- Closes the back of a servo motor over its resolver. Fitters take it off to reach the brake.
- Datum: the rear rim of the motor's end shield, 112.3 mm across.
- The shield has a 105 mm bore, 5 mm deep. On that floor are four M4 threads at 45° to the vertical, 47.5 mm from the axis, which open into the sealed room.
- To be cleared behind the datum: four arms at 0°, 90°, 180° and 270°, 97 mm across, to 2.2 mm, a ring with clamps, 69 mm across, to 10.5 mm, the resolver, 48 mm across, to 22.5 mm, and the turning shaft end to 26.5 mm. Leads bow out beside the ring.
- Room: 50 mm behind the datum.
- IP54 in flour dust; no load but knocks.
- 3,000 a year.

A thin shell with a deep cap suits die-casting in A380. Screw holes and notches come out of the die, and only the pilot and joint face are turned.

The cap is a cone, 85 mm at its root and 70 mm at its end, which draws easily from the die. With an end wall of 2.5 mm its inside ends 27.5 mm behind the rim, 1 mm clear of the shaft end.

The pilot fits the 105 mm bore and holds an O-ring of 1.5 mm cord in a gap of 1.15 mm. Four lugs inside the pilot carry the screws down to the shield's threads. Since those threads open into the sealed room, each screw seat is a flat at the floor of a notch, fit for a sealing washer.

An O-ring holds a cover fast after months of heat. Two notches, 10 mm wide and 2 mm deep, open at the joint so that a blade can lift it evenly.

CAD program (CadQuery, mm):

```python
"""Rear cover.

z runs rearward from the motor's mounting face, so the datum, the shield's rim, is at z = 164.5; x points up.
"""

from math import degrees, radians, tan
import cadquery as cq

DRAFT, CORE_DRAFT, CAST_R = 1.5, 3, 0.6
STOCK = 0.5  # left on a casting for turning
GATE_STOCK = 0.8  # on the joint face through which a casting is gated
LEAD_IN = 0.5
PILOT_PLAY = 0.05
CLEARANCE = {3: 3.4, 4: 4.5}
GROOVE_W = 2.1
GROOVE_DEPTH = 1.15
CUP_END = 164.5
COVER_PILOT_D, COVER_PILOT_AT, COVER_GROOVE_AT = 105, 159.5, 161
COVER_D, COVER_END, NOTCH_W, NOTCH_FLOOR = 112.5, 170, 8.5, 166.5
COVER_SCREW_R = 47.5
LUG_W = 9.2
CAP_BASE_D, CAP_TIP_D, CAP_END, COVER_WALL, COVER_BORE = 85, 70, 194.5, 2.5, 98
PRY_W, PRY_H, PRY_FROM, PRY_ANGLE = 10, 2, 53.3, -20  # two opposite notches for a blade, 20 degrees off the vertical, near the top and underneath


def outline(points, plane="XY"):
    """A closed outline; a third number rounds that corner."""
    corners = [p[:2] for p in points]
    shape = cq.Sketch().polygon(corners + corners[:1])
    for p in points:
        if len(p) > 2:
            shape = shape.reset().vertices(cq.selectors.NearestToPointSelector((p[0], p[1], 0))).fillet(p[2])
    return cq.Workplane(plane).placeSketch(shape.reset())


def half_section(points):
    """The half section of a round piece, as (radius, z)."""
    return outline(points, "XZ")


def lean(depth, angle):
    return depth * tan(radians(angle))


def drafted(plan, start, end, angle=DRAFT):
    """A prism that has that plan at z = start, and narrows toward z = end."""
    prism = plan.extrude(abs(end - start), taper=angle)
    if end < start:
        prism = prism.mirror("XY")
    return prism.translate((0, 0, start))


def around(piece, count, start_angle):
    """Copies of a piece, evenly spaced about the z axis."""
    shape = piece.val()
    return cq.Workplane("XY").polarArray(0, start_angle, 360, count).eachpoint(lambda loc: shape.moved(loc))


def inside_corners(casting):
    """The sharp inside edges of a casting."""
    solid = casting.solids().val()

    def is_inside_corner(edge):
        faces, middle = edge.ancestors(solid, "Face").Faces(), edge.positionAt(0.5)
        a, b = faces[0].normalAt(middle), faces[-1].normalAt(middle)
        return degrees(a.getAngle(b)) > 15 and solid.isInside(middle + (a - b).normalized() * 0.05)

    return casting.edges().filter(is_inside_corner)


def sealed_pilot(d, root, groove, tip):
    """The outside of a pilot with its O-ring groove and lead-in, from the joint face to the tip."""
    r, floor, way = (d - PILOT_PLAY) / 2, d / 2 - GROOVE_DEPTH, 1 if tip > root else -1
    near, far = (groove, groove + GROOVE_W)[::way]
    return [(r, root), (r, near), (floor, near), (floor, far), (r, far), (r, tip - way * LEAD_IN), (r - LEAD_IN, tip)]


def radial_lug(width, reach):
    """The plan of a screw lug that runs out from a cover screw to a radius."""
    return (
        cq.Workplane("XY")
        .moveTo(COVER_SCREW_R, -width / 2)
        .lineTo(reach, -width / 2)
        .lineTo(reach, width / 2)
        .lineTo(COVER_SCREW_R, width / 2)
        .threePointArc((COVER_SCREW_R - width / 2, 0), (COVER_SCREW_R, -width / 2))
        .close()
    )


def pry_notches():
    """Open to the joint face: a blade in them lifts the cover off its O-ring."""
    plan = outline([(PRY_FROM, -PRY_W / 2, 1), (COVER_D / 2 + 2, -PRY_W / 2), (COVER_D / 2 + 2, PRY_W / 2), (PRY_FROM, PRY_W / 2, 1)])
    notch = drafted(plan, CUP_END - GATE_STOCK - CAST_R - 0.1, CUP_END + PRY_H, CORE_DRAFT)
    return around(notch.faces(">Z").edges().fillet(CAST_R), 2, PRY_ANGLE)


def cast_rear_cover():
    """The cover as it leaves the die, parted at its joint face."""
    joint, tip, inner = CUP_END - GATE_STOCK, COVER_PILOT_AT - STOCK, COVER_END - COVER_WALL
    pilot, rim = COVER_PILOT_D / 2 + STOCK, COVER_D / 2
    cover = half_section([
        (0, CAP_END), (CAP_TIP_D / 2, CAP_END, 5), (CAP_BASE_D / 2, COVER_END, 1), (rim - 0.2, COVER_END, 0.8), (rim, CUP_END), (rim - 0.05, joint), (pilot + 0.2, joint), (pilot, tip),
        (COVER_BORE / 2 + 0.4, tip), (COVER_BORE / 2, inner, 0.8), (CAP_BASE_D / 2 - 2, inner, 3), (CAP_TIP_D / 2 - 2, CAP_END - COVER_WALL, 2.5), (0, CAP_END - COVER_WALL),
    ]).revolve(360, (0, 0), (0, 1))
    cover = (
        cover
        .union(around(drafted(radial_lug(NOTCH_W + 4, pilot - 1), inner + 1, CUP_END, CORE_DRAFT), 4, 45))
        .union(around(drafted(radial_lug(LUG_W, pilot - 1), CUP_END, tip, CORE_DRAFT), 4, 45))
        .cut(around(drafted(radial_lug(NOTCH_W + 0.4, rim + 2), COVER_END + 1, NOTCH_FLOOR, CORE_DRAFT), 4, 45))
    )
    cover = inside_corners(cover).fillet(CAST_R)
    screw_hole = cq.Solid.makeCone(
        CLEARANCE[4] / 2 + lean(NOTCH_FLOOR - tip, CORE_DRAFT), CLEARANCE[4] / 2, NOTCH_FLOOR - tip, cq.Vector(COVER_SCREW_R, 0, tip)
    )
    return cover.cut(pry_notches()).cut(around(cq.Workplane(obj=screw_hole), 4, 45))


COVER_PILOT = sealed_pilot(COVER_PILOT_D, CUP_END, COVER_GROOVE_AT, COVER_PILOT_AT)

turning = half_section(
    [(COVER_D, CUP_END), *COVER_PILOT, (0, COVER_PILOT_AT), (0, COVER_PILOT_AT - 1), (COVER_D, COVER_PILOT_AT - 1)]
).revolve(360, (0, 0), (0, 1))

result = cast_rear_cover().cut(turning)
```
